- Power button on the back of a toy quadcopter.
- Datum: outer face of the cover, z up, on the button's axis.
- The cover is 1.1 mm thick, with an 8.0 mm hole that flares to 8.6 mm at the inner face.
- A push switch stands below: its plunger's top is at z −3.7, it travels 1.3 mm, and its own spring returns it.
- A thumb may press with 30 N.
- The button must not fall out, either in flight or while the cover lies upside down for assembly.
- 100,000 a year.

With a sprung switch beneath, the button needs no spring or fastening of its own. It is one ABS injection moulding, trapped between cover and switch.

The 7.6 mm head has 0.2 mm of play a side. A flange 9.2 mm across and 1 mm thick lies under the cover and cannot pass the hole, so the button simply drops into the upturned cover.

The head stands 1.3 mm proud, equal to the switch's travel, so it ends flush when fully pressed. A central stem reaches the plunger. At its end it is 1.8 mm across, so 30 N gives 30 / 2.54 = 12 MPa, well within ABS. Round the stem the head is hollow, with walls of about 1.2 mm, so that the top does not sink as it would over a solid head. Above the stem, which is 2 mm across where it meets the 1.2 mm top, a slight sink mark may still show; it harms only the looks.

The part in CadQuery (millimetres):

```python
"""Button. z = 0 lies 14 mm below the cover's outer face (SPINE_TOP)."""

import cadquery as cq

WALL = 1.1  # of the cover
SPINE_TOP = 14
BUTTON_D = 7.6
KEY_TRAVEL = 1.3
BOARD_Z, BOARD_T = 4.5, 0.8
SWITCH_H = 5
KEY_WALL = 1.2
KEY_FLANGE = 0.8
d = BUTTON_D
flange_top = SPINE_TOP - WALL
top = SPINE_TOP + KEY_TRAVEL
stem_end = BOARD_Z + BOARD_T + SWITCH_H

r, low = d / 2, flange_top - 1
key = (
    cq.Workplane("XZ")
    .polyline([
        (0, stem_end), (0.9, stem_end), (1, top - KEY_WALL),
        (r - KEY_WALL - 0.05, top - KEY_WALL), (r - KEY_WALL + 0.05, low),
        (r + KEY_FLANGE, low), (r + KEY_FLANGE, flange_top), (r, flange_top),
        (r - 0.04, top - 0.4), (r - 0.44, top),
        (r / 2 + 0.3, top), (r / 2, top - 0.2), (r / 2 - 0.3, top), (0, top),
    ])
    .close()
    .revolve(360, (0, 0), (0, 1))
    .edges()
    .filter(lambda e: abs(e.Center().z - (top - KEY_WALL)) < 0.01)
    .fillet(0.4)
)

result = key
```
